Pressing this piece on the back of a small toy quadcopter works a tact switch on a circuit board inside, and it must spring back by itself without rattling or falling out. Taking the board's top face under the button's centre as datum, the switch's top is at 2.1 mm and the aircraft's outer surface at 6.4 mm, sloping down 5° to the tail, with an opening 8.8 mm wide and 9.4 mm long through a wall whose underside is 2.0 mm below that surface. A 1.4 mm peg hangs from the shell 13.1 mm ahead of the centre, from a shoulder at 4.2 mm down to 2.7 mm, the switch needs about 0.25 mm of stroke, assembly is from inside before the board goes in, and 100,000 are needed a year.

Button, return spring and switch stem can be one ABS moulding, which leaves no loose spring to fit by hand.

The cap is 8.2 x 8.8 mm, 0.3 mm clear all round, and stands 0.1 mm proud. A flange 0.9 mm wider on each side keeps it from coming out through the opening. The cap is hollow, with 1.1 mm sides and a 1.2 mm top, to limit sink marks. The stem's root, 1.9 mm thick, may still leave a faint one in the middle of the top; if the first mouldings show it, the stem should become a cross of 0.7 mm ribs.

An arm 2.6 x 1.1 mm runs forward to an eye with a 1.6 mm bore. The eye goes over the peg and reaches down to the board, which traps it without a screw. The eye is 4.3 mm long in a 4.2 mm gap, so that the board bows slightly and holds it tight. It has 0.1 mm of play round the peg, so at a length of 4.2 mm nothing would clamp it and the button could rattle. About 6 mm of the arm is free to bend. Pressing the button 0.55 mm takes about 0.8 N for the arm, besides the switch's own force, and stresses the arm to some 17 MPa, well within ABS.

A 1.8 mm stem ends 0.3 mm above the switch, so the switch is not held down at rest.

CAD program (FreeCAD, mm):

```python
"""Power button. x runs to the aircraft's left, y to its tail, z up.
The brief's datum, on top of the video board under the button's centre, is at (0, -22.9, 38.2)."""

import math
import FreeCAD as App
import Part
from FreeCAD import Vector

DRAFT = 1.0
ROOF_X = 20
ROOF = [(-74.4, 22, 1.6, 0), (-74.3, 28, 1.6, 0), (-74.2, 34, 1.6, 0), (-74, 39.5, 1.6, -0.6), (-72.2, 43.8, 1.6, -1.2), (-66.5, 45.4, 1, -1.2),
        (-57, 46.1, 0, -1.2), (-44, 46.2, 0, -1.2), (-22, 44.7, 0, -1.2), (2, 42.2, 0, -1.2), (28, 39.2, 0, -1.2), (47, 37, -10, -0.4),
        (56.5, 35.9, -14, 0), (60, 34.7, -13, 0), (60.7, 31, -4, 0), (60.9, 27.5, 0, 0), (61.1, 22, 0, 0)]
PANEL_T = 1.0
BUTTON_Y, BUTTON_W, BUTTON_L, BUTTON_R = -22.9, 8.2, 8.8, 1.3
VIDEO_Z = 37.4
VIDEO_T = 0.8
KEY_TOP = VIDEO_Z + VIDEO_T + 2.1
SPRING_Z, SPRING_T, PEG_Y, PEG_D = 41.3, 1.1, -36, 1.4
EYE_SQUEEZE = 0.1  # the eye is this much longer than its gap, so that the board clamps it


def lean(height, draft=DRAFT):
    return height * math.tan(math.radians(draft))


def grown(points, by):
    """An open polygon, moved to the left of its way."""
    ways = [Vector(b[0] - a[0], b[1] - a[1], 0).normalize() for a, b in zip(points, points[1:])]
    mitres = [(a + b) * (by / (1 + a.dot(b))) for a, b in zip(ways[:1] + ways, ways + ways[-1:])]
    return [(p[0] - m.y, p[1] + m.x) for p, m in zip(points, mitres)]


def curve(points):
    """A smooth curve inside its control polygon."""
    degree = min(3, len(points) - 1)
    spans = len(points) - degree
    spline = Part.BSplineCurve()
    spline.buildFromPolesMultsKnots(points, [degree + 1] + [1] * (spans - 1) + [degree + 1],
                                    [float(k) for k in range(spans + 1)], False, degree)
    return spline.toShape()


def block(x0, x1, y0, y1, z0, z1, r=0):
    """A block with these sizes, with round upright edges."""
    box = Part.makeBox(x1 - x0, y1 - y0, z1 - z0, Vector(x0, y0, z0))
    if not r:
        return box
    return box.makeFillet(r, [e for e in box.Edges if e.BoundBox.ZLength > (z1 - z0) / 2])


def centred(w, y, l, z0, z1, r=0):
    """A block on the aircraft's middle line."""
    return block(-w / 2, w / 2, y - l / 2, y + l / 2, z0, z1, r)


def post(x, y, z0, z1, d):
    """A pin of diameter d at z1, that widens toward z0."""
    height = abs(z1 - z0)
    return Part.makeCone(d / 2 + lean(height), d / 2, height, Vector(x, y, z0), Vector(0, 0, z1 - z0))


def sky(wall=0.0):
    """All that lies outside the crowned back, from the nose round to the tail."""
    sections = []
    for side in (-1, 0, 1):
        x = side * ROOF_X
        line = [Vector(x, y, z) for y, z in grown([(y + dy * abs(side), z + dz * abs(side)) for y, z, dy, dz in ROOF], -wall)]
        rest = Part.makePolygon([line[-1], Vector(x, 70, 21), Vector(x, 70, 56), Vector(x, -85, 56), Vector(x, -85, 21), line[0]])
        sections.append(Part.Wire([curve(line)] + rest.Edges))
    return Part.makeLoft(sections, True)


def button_prism(more, z0=40):
    return centred(BUTTON_W + 2 * more, BUTTON_Y, BUTTON_L + 2 * more, z0, 48, BUTTON_R + more)


under = 2 * PANEL_T + 0.05
button = button_prism(0, SPRING_Z).cut(sky(-0.1))
button = button.fuse(button_prism(0.9, SPRING_Z).cut(sky(under))).removeSplitter()
# Spring arm, whose eye the video board keeps on its peg, and the stem that presses the key
arm = block(-1.3, 1.3, PEG_Y, BUTTON_Y, SPRING_Z, SPRING_Z + SPRING_T)
eye = post(0, PEG_Y, SPRING_Z + SPRING_T, VIDEO_Z + VIDEO_T - EYE_SQUEEZE, 3.6)
button = button.fuse(arm.fuse(eye)).removeSplitter()
button = button.cut(Part.makeCylinder((PEG_D + 0.2) / 2, SPRING_Z + SPRING_T - VIDEO_Z, Vector(0, PEG_Y, VIDEO_Z)))
button = button.cut(button_prism(-1.1).cut(sky(1.1)))
button = button.fuse(post(0, BUTTON_Y, 44, KEY_TOP + 0.3, 1.8)).removeSplitter()

result = button
Part.show(result)
```
